Sixteen titration cups stand on this round floor of a removable rack, on a circle of 172 mm radius. Their feet are 46 mm across, and together they weigh up to 3 kg. The floor rests on a hub flange of 124 mm diameter, is centred by a 29.8 mm spigot and is turned by a 6 mm pin at 54 mm radius. Six pillars with M4 threads stand on it, evenly spaced at 126 mm radius, one of them 15° clockwise of the pin as seen from above; they are screwed from below, where nothing may stick out. A fixed tower begins 240 mm from the axis. Magnets below one cup drive a stir bar, so the cups' seat must be thin and non-magnetic. Acids and alkalis get spilt, and spills should stay on the rack. Quantity: 200 a year.

Spills and a magnetic drive both point to plastic. ABS sheet of 8 mm resists dilute acids and alkalis, and a flat disc with pockets is quickly routed at this volume without a mould.

The disc has a radius of 217 mm: 22 mm outside the cups' feet and 23 mm short of the tower. A trough 2 mm deep, from 144 to 209 mm radius, holds about 90 mL with all cups standing in it, nearly one full cup. It also brings the cups 2 mm closer to the magnets, over a 6 mm floor.

The centre hole is 30 mm and the pin's hole 6.3 mm, so the rack drops on freely. The six pillar screws are countersunk from below. The cups stand 110 mm outside the hub's flange; at 2 N a cup, each on its 24 mm of the flange's edge, the sheet sees 2 x 110 / (24 x 8² / 6) = 0.9 MPa. The upper rim is rounded to 2 mm for the hands.

The part in CadQuery (millimetres):

```python
"""Lower deck."""

import cadquery as cq

CLEAR = {3: 3.4, 4: 4.5, 5: 5.5, 6: 6.6, 8: 9}
SINK = 2.24
HUB_SPIGOT = 30
PIN_R = 54
PIN_D = 6
RACK_R = 217
DECK_T = 8
TROUGH_IN = 144
TROUGH_OUT = 209
TROUGH_DEEP = 2
RIM_BLEND = 2
DISH_TURN = 45
SPACERS = 6
SPACER_R = 126

top = cq.Workplane("XY", origin=(0, 0, DECK_T))
underside = cq.Workplane(cq.Plane(origin=(0, 0, 0), xDir=(1, 0, 0), normal=(0, 0, -1)))

part = (
    cq.Workplane("XY")
    .circle(RACK_R)
    .circle(HUB_SPIGOT / 2)
    .extrude(DECK_T)
    .faces(">Z")
    .edges(cq.selectors.RadiusNthSelector(-1))
    .fillet(RIM_BLEND)
)

# the cups stand in a drip trough
part = (
    part.copyWorkplane(top)
    .circle(TROUGH_OUT)
    .circle(TROUGH_IN)
    .cutBlind(-TROUGH_DEEP)
)

part = part.copyWorkplane(top).pushPoints([(-PIN_R, 0)]).hole(PIN_D + 0.3)

# spacer screws, sunk from below; y points the other way on the underside
part = (
    part.copyWorkplane(underside)
    .polarArray(SPACER_R, -DISH_TURN, 360, SPACERS)
    .cskHole(CLEAR[4], SINK * 4, 90)
)

result = part
```
